Sound has to be absorbed on the inside of two canopy panels, one left-handed and one right-handed, beside the chamber where a generator set blows out its cooling air at about 70 °C. Measured from a panel's door edge and foot, the chamber starts behind a bulkhead at 40 mm and ends at a flange at 488, and the foot's flange is 2 mm thick; bolt heads along both flanges begin 24.5 mm off the panel's skin. A jacketed silencer, whose surface I expect near 90 °C, hangs from 734 mm upward and ends 51 mm from one panel. The yearly need is 600.

The lining should cover as much of the panel as heat and bolts allow. I choose flame-retardant foam, 20 mm thick, with an adhesive back: it needs no fasteners through the outer skin, where each hole could let in rain.

The thickness leaves 4.5 mm to the bolt heads, so the panel can be lined before it is bolted on.

The piece is 443 wide and 684 high. It starts 1 mm behind the bulkhead and stops 4 mm short of the flanges, clear of their bends. Its top lies at 690, which is 44 mm below the silencer's jacket. I leave the panel bare above that, as foam beside the silencer's end would age in the heat.

It is a plain rectangle without holes. Turned end for end it fits the panel of the other hand, so one cut shape serves both sides. At 600 a year it is cut from sheet without a die.

The model, in FreeCAD:

```python
"""Front panel lining."""

import FreeCAD as App
import Part
from FreeCAD import Vector

LENGTH = 2250
END_X = LENGTH / 2
OPEN_X0 = -585
CORNER_W = 50
FRONT_PANEL_W = END_X - CORNER_W + OPEN_X0
LINING = 20
SPLITTER_H = 690

width = FRONT_PANEL_W
top = SPLITTER_H

result = Part.makeBox(-41 - (6 - width), LINING, top - 6, Vector(6 - width, -LINING / 2, 6))
Part.show(result)
```
